This nut is what the user turns to lock or free the height of a clothes rail. Its lower rim, when tight, is the datum; heights go up from there.

- It screws onto a PP collar with four turns of right-hand thread from 4 to 16 mm: 30.5 mm over the crests at the start, narrowing by 1.5 degrees a side; pitch 3 mm, 0.7 mm high, 45 degree flanks. The collar's neck ends at 17.5 mm.
- A soft slit wedge sits in the collar. Its top is at 24.5 mm; a lip 27.6 mm across has its underside at 22.5 mm, above a 26.3 mm body. The nut pushes the wedge down with 200 N, and within one turn back must lift it free.
- A 22 mm tube slides through the middle.
- A bare hand gives 2 N m.
- For finger room the top stays below 38 mm.
- Quantity: 200,000 a year.

PP suits a hand-turned nut with a snap inside, and injection moulding forms grip, thread and snap in one piece.

For grip, eight rounded ribs reach 37.5 mm across. At that radius 2 N m takes about 107 N of rim force, shared by the fingers. The ribs run along the draw of the mould. The nut is 35 mm high and tapers to 27 mm at the top.

Inside, a flat shoulder at 24.5 mm pushes the wedge. Below it a 26.6 mm bead reaches under the wedge's lip. On turning back, the first 1.3 mm takes up float and thread play; the remaining 1.7 mm of the turn lifts the wedge out of its cone.

The thread has the collar's 3 mm pitch and slight taper, and runs out into the bead so that the threaded core can unscrew. The groove behind the bead is 27.8 mm across, an undercut of 4.5 %, which PP can strip over.

The part in FreeCAD (millimetres):

```python
"""Collar nut. Ribbed grip with a tapered top. Its flat shoulder drives the collet into the collar; its bead draws the collet out again by the lip."""

from math import cos, radians, sin, tan
import FreeCAD as App
import Part
from FreeCAD import Vector

COLLAR_Z = 862
RUN = 0.2
SLIDE = 0.3
DRAFT = 1
LEAD_IN = 0.6
CORNER_R = 0.5
INNER_D = 22
COLLAR_H = 35
NUT_H, NUT_D, NUT_RIM_D, NUT_TOP_D, NUT_WAIST = 35, 34, 33, 27, 21
NUT_GAP = 2.5  # left for tightening further
GRIPS, GRIP_D, GRIP_R, GRIP_Z, GRIP_RAMP = 8, 37.5, 4.5, 4.5, 3
NECK_H = 20
THREAD_D, PITCH, THREAD_DEPTH, CREST, FLANK, TAPER = 31, 3, 0.7, 0.8, 45, 1.5
THREAD_Z = 4
NUT_TURNS = 6
CONE, CONE_L, CONE_SUNK = 7, 11, 8.5  # the collet's wedge: angle to the axis, length, depth in the collar
COLLET_H = 15.5
COLLET_TIP = 0.7
COLLET_GIVE = 0.1  # a side, with the nut tight
LIP_H, LIP, LIP_FLOAT = 2, 0.5, 1  # the collet's lip: height, catch behind the nut's bead, room to sink as the plastics creep
PASS_D = INNER_D + SLIDE
NUT_Z, COLLET_Z = COLLAR_Z + COLLAR_H + NUT_GAP, COLLAR_Z + COLLAR_H + NECK_H - CONE_SUNK
ORIGIN, X_AXIS, Z_AXIS = Vector(0, 0, 0), Vector(1, 0, 0), Vector(0, 0, 1)


def lean(length, angle=DRAFT):
    return length * tan(radians(angle))


def turned(*points, rounds=()):
    """A profile of (radius, z) points revolved about z; rounds: (point's index, radius) of its fillets."""
    corners = [Vector(x, 0, z) for x, z in points]
    radii = dict(rounds)
    edges, last = [], corners[0]
    for index in range(1, len(corners)):
        corner = corners[index]
        if index in radii:
            radius = radii[index]
            back = (corners[index - 1] - corner).normalize()
            ahead = (corners[(index + 1) % len(corners)] - corner).normalize()
            half = back.getAngle(ahead) / 2
            inward = (back + ahead).normalize()
            begin = corner + back * (radius / tan(half))
            middle = corner + inward * (radius / sin(half) - radius)
            end = corner + ahead * (radius / tan(half))
            edges.append(Part.LineSegment(last, begin).toShape())
            edges.append(Part.Arc(begin, middle, end).toShape())
            last = end
        else:
            edges.append(Part.LineSegment(last, corner).toShape())
            last = corner
    edges.append(Part.LineSegment(last, corners[0]).toShape())
    return Part.Face(Part.Wire(edges)).revolve(ORIGIN, Z_AXIS, 360)


def thread_r(z):
    """The thread's major radius at z above the nut's lower rim; it tapers with the draft of the nut's core."""
    return THREAD_D / 2 - lean(z, TAPER)


def cone_r(z):
    """The radius of the collar's cone at z above the collet's tip."""
    return INNER_D / 2 + COLLET_TIP + lean(z, CONE)


def thread(crest_r, root_r, z, turns):
    """A moulded right-hand trapezoidal ridge with a drafted crest, starting on +x at height z."""
    root, slope = CREST / 2 + lean(abs(crest_r - root_r), FLANK), lean(CREST, 2 * DRAFT)
    rise = turns * PITCH * cos(radians(TAPER))  # the pitch runs along the cone's side
    narrowing = lean(rise, TAPER)
    # the helix widens from its start, so it hangs upside down from the ridge's narrow upper end
    helix = Part.makeHelix(PITCH, turns * PITCH, crest_r - narrowing, TAPER)
    helix.rotate(ORIGIN, X_AXIS, 180)
    helix.translate(Vector(0, 0, z + rise))
    profile = Part.makePolygon([
        Vector(root_r, 0, -root),
        Vector(crest_r + slope, 0, -CREST / 2),
        Vector(crest_r - slope, 0, CREST / 2),
        Vector(root_r, 0, root),
        Vector(root_r, 0, -root),
    ])
    profile.translate(Vector(-narrowing, 0, z + rise))
    return Part.Wire(helix).makePipeShell([profile], True, True)


r, heel = NUT_D / 2, GRIP_R - GRIP_RAMP
start = THREAD_Z - CREST - lean(THREAD_DEPTH - SLIDE / 2, FLANK)  # its ridge bears under the collar's
shoulder, bead = COLLET_Z + COLLET_H - NUT_Z, cone_r(CONE_L) + COLLET_GIVE + SLIDE / 2
ledge, groove = shoulder - LIP_H - LIP_FLOAT - LIP, bead + LIP + RUN / 2
grip = (
    turned((0, GRIP_Z - GRIP_RAMP), (heel, GRIP_Z - GRIP_RAMP), (GRIP_R, GRIP_Z), (GRIP_R - lean(NUT_WAIST), NUT_WAIST),
           (heel, NUT_WAIST + GRIP_RAMP), (0, NUT_WAIST + GRIP_RAMP), rounds=[(3, GRIP_R)])
    .rotated(ORIGIN, Z_AXIS, 180)
    .translated(Vector(GRIP_D / 2 - GRIP_R, 0, 0))
)
bore = turned((0, 0), (thread_r(0), 0), (thread_r(ledge - 3 * LIP), ledge - 3 * LIP), (bead, ledge - LIP), (bead, ledge),
              (groove, ledge + groove - bead), (groove - RUN / 2, shoulder), (PASS_D / 2 + LEAD_IN, shoulder),
              (PASS_D / 2, NUT_H), (0, NUT_H)).rotated(ORIGIN, Z_AXIS, 180)

nut = turned((0, 0), (NUT_RIM_D / 2, 0), (r, GRIP_Z), (r - lean(NUT_WAIST - GRIP_Z), NUT_WAIST), (NUT_TOP_D / 2, NUT_H), (0, NUT_H),
             rounds=[(4, 2 * CORNER_R)])
for i in range(GRIPS):
    nut = nut.fuse(grip.rotated(ORIGIN, Z_AXIS, i * 360 / GRIPS))
nut = nut.cut(bore)
nut = nut.fuse(thread(thread_r(start) - THREAD_DEPTH, thread_r(start) + RUN / 2, start, NUT_TURNS))

result = nut
Part.show(result)
```
